The lower end wall of a mill's drive housing, facing an aisle. Air supply and mains cable enter here.

- Datum: the machine's centreline (rear positive) and the top of the base.
- Front and rear walls end in folded returns, whose edges stand at ±490 mm in this wall's plane. The hood above starts at 565 mm.
- Service access: a fitter's arm must reach nuts and bolts along the inside of the front wall, between 59 and 515 mm from this end. The same opening lets in cooling air through a slotted cover.
- Mains: an M40 gland at -380 mm, 110 mm up.
- Air unit, 0.65 kg: a 14 mm outlet tube passes through at 330 mm, 450 mm up. Two M5 screws sit 45 mm to either side and 45 mm higher. It is changed from outside.
- Pigment dust settles on everything.
- We need 60 a year.

The neighbouring walls already bring the corners with them, so this one can stay flat: a laser-cut plate of 2 mm DC01, 980 x 565 mm, welded edge to edge between their returns.

The opening is 520 x 280 mm, enough for an arm with a spanner. Its middle lies 60 mm toward the front, because the nuts and bolts to be reached are along the front wall. The opening's corners have a 10 mm radius.

A 2 mm sheet would hold only two turns of an M6 thread. So the four cover screws and the two of the air unit get holes for clinch nuts, 8.7 and 6.4 mm, which are drilled to size after the laser. Cover and air unit then come off from outside.

The gland has a 40.5 mm hole and the air outlet one of 16 mm, 1 mm clear all round its tube.

The model, in build123d:

```python
"""Drive housing end, lying flat: x runs to the rear from the machine's centreline, y up from the top of the base, and z = 2 is the outer face.

The heights in AIR_UNIT_AT, END_HATCH_AT, SUPPLY_GLAND_AT and BELT_Z count from the floor, 170 below the top of the base.
"""

from functools import cache
from build123d import *

SIDES = (-1, 1)
HALF_DEPTH = 530
LEG_TOP = 90
RAIL_H = 80
BASE_TOP = LEG_TOP + RAIL_H
HATCH_LAP = 24
AIR_UNIT_AT = (330, 620)
AIR_UNIT_SCREWS = [(-45, 45), (45, 45)]
SHEET = 2
RETURN = 40
BELT_Z = 735
JAMB_Y = HALF_DEPTH - RETURN
END_HATCH, END_HATCH_AT = (520, 280), (-60, 410)  # an arm reaches the front panel's nuts and the hood's bolts through it
SUPPLY_GLAND_AT = (-380, 280)
CLINCH = {4: (5.4, 7.9, 2), 5: (6.4, 8.7, 2), 6: (8.7, 11, 4)}  # hole, body and height
ADD, CUT = Mode.ADD, Mode.SUBTRACT
UP = (Align.CENTER, Align.CENTER, Align.MIN)
TO = {"+x": Rot(0, 90, 0), "-x": Rot(0, -90, 0), "+y": Rot(-90, 0, 0), "-y": Rot(90, 0, 0), "+z": Rot(0, 0, 0), "-z": Rot(180, 0, 0)}
ORIGIN = [(0, 0, 0)]


def on(point, way="+z", spin=0):
    """A place at point, with its z along way."""
    return Pos(*point) * TO[way] * Rot(0, 0, spin)


def span(size):
    """From and to: a pair as it is, a number about zero."""
    return sorted(size) if isinstance(size, (tuple, list)) else (-size / 2, size / 2)


def width(pair):
    return pair[1] - pair[0]


def middle(pair):
    return (pair[0] + pair[1]) / 2


def at_z(z, points):
    return [(x, y, z) for x, y in points]


def shifted(points, du, dv):
    return [(u + du, v + dv) for u, v in points]


def oblong(u, v, r=0):
    """The corners of a rectangle, with their radius."""
    (u0, u1), (v0, v1) = span(u), span(v)
    return [(u0, v0, r), (u1, v0, r), (u1, v1, r), (u0, v1, r)]


def outline(plane, corners):
    """A sketch through corners (u, v) or (u, v, radius)."""
    with BuildSketch(plane) as sketch:
        Polygon(*[c[:2] for c in corners], align=None)
        for u, v, r in (c for c in corners if len(c) == 3 and c[2]):
            fillet(sketch.vertices().sort_by_distance((u, v, 0))[0], r)
    return sketch.sketch


def prism(axis, corners, length, mode=ADD):
    """An outline extruded along x (corners y, z), y (x, z) or z (x, y)."""
    a, b = span(length)
    plane = {"x": Plane.YZ.offset(a), "y": Plane.XZ.offset(-b), "z": Plane.XY.offset(a)}[axis]
    extrude(outline(plane, corners), b - a, dir=plane.z_dir, mode=mode)


def block(x, y, z, mode=ADD):
    x, y, z = span(x), span(y), span(z)
    with Locations((middle(x), middle(y), middle(z))):
        Box(width(x), width(y), width(z), mode=mode)


def boss(d, length, way="+z", points=ORIGIN, mode=ADD):
    with Locations(*[on(p, way) for p in points]):
        Cylinder(d / 2, length, align=UP, mode=mode)


def drill(d, depth, way="+z", points=ORIGIN):
    boss(d, depth, way, points, CUT)


def hatch_screws(opening):
    return [(u * (opening[0] + HATCH_LAP) / 2, v * (opening[1] + HATCH_LAP) / 2) for u in SIDES for v in SIDES]


def hatch(opening, place):
    """An opening in a sheet, with holes for the clinch nuts of its cover."""
    prism("z", [(u + place[0], v + place[1], r) for u, v, r in oblong(*opening, 10)], 2 * SHEET, CUT)
    drill(CLINCH[6][0], 2 * SHEET, "+z", at_z(-SHEET, shifted(hatch_screws(opening), *place)))


@cache
def make_drive_housing_end():
    with BuildPart() as wall:
        block(2 * JAMB_Y, (0, BELT_Z - BASE_TOP), (0, SHEET))
        hatch(END_HATCH, (END_HATCH_AT[0], END_HATCH_AT[1] - BASE_TOP))
        drill(40.5, SHEET, "+z", at_z(0, shifted([SUPPLY_GLAND_AT], 0, -BASE_TOP)))
        drill(16, SHEET, "+z", at_z(0, shifted([AIR_UNIT_AT], 0, -BASE_TOP)))
        drill(CLINCH[5][0], SHEET, "+z", at_z(0, shifted(AIR_UNIT_SCREWS, AIR_UNIT_AT[0], AIR_UNIT_AT[1] - BASE_TOP)))
    return wall.part


result = make_drive_housing_end()
```
